- Keeps a sliding tape rail from lifting off the machine's deck, and travels with it.
- Deck: 10 mm plate with a slot 11 mm wide and 130 mm long, open to below. The rail moves 65 mm along the slot.
- Rail: its underside runs 0.5 mm above the deck. An M5 screw comes down through it and ends 10.5 mm below the deck's top. It is tightened from above.
- Load: a table fixed to the rail rests on a support 65.5 mm outside its screws and overhangs that by 99.5 mm. A 50 N forearm on the outer edge lifts the rail with 50 × 99.5 / 65.5 = 76 N.
- The rail must still slide by a hand knob, without binding.
- Dry room, greased twice a year at most; 120 pieces a year.

A T-nut answers this: a neck in the slot, a head under the deck, and a thread for the rail's screw. It is milled from 303 bar, which cuts and threads easily and needs no coating against rust.

The neck is 10.7 mm high. That is the deck's 10 mm, the rail's 0.5 mm of lift and 0.2 mm of play, so the screw can be drawn tight against the rail while the head still runs free. The neck is 10.6 mm wide and 19 mm long. With 0.2 mm a side it slides in the slot, yet cannot turn when the screw is driven from above.

The head is 21 mm square and 6 mm thick and laps the deck by 5 mm on each side. The 76 N stresses it by a few MPa at most, so strength does not set its size. The M5 thread goes right through, and the screw engages 11 mm of it. Tumbling takes the burrs off the sliding edges.

CAD program (CadQuery, mm):

```python
"""Keeper. A T-nut in the deck's slot that holds the moving rail down."""

import cadquery as cq

DECK_T = 10
RAIL_LIFT = 0.5
KEEPER_SLOT = 11
KEEPER_SHOULDER = -DECK_T - 0.2
KEEPER_SCREW = 5

result = (
    cq.Workplane("XY", origin=(0, 0, KEEPER_SHOULDER - 6))
    .rect(21, 21)
    .extrude(6)
    .edges("|Z")
    .fillet(1)
    .faces(">Z")
    .workplane()
    .rect(KEEPER_SLOT - 0.4, 19)
    .extrude(RAIL_LIFT - KEEPER_SHOULDER)
    .faces(">Z")
    .workplane()
    .hole(KEEPER_SCREW)
)
```
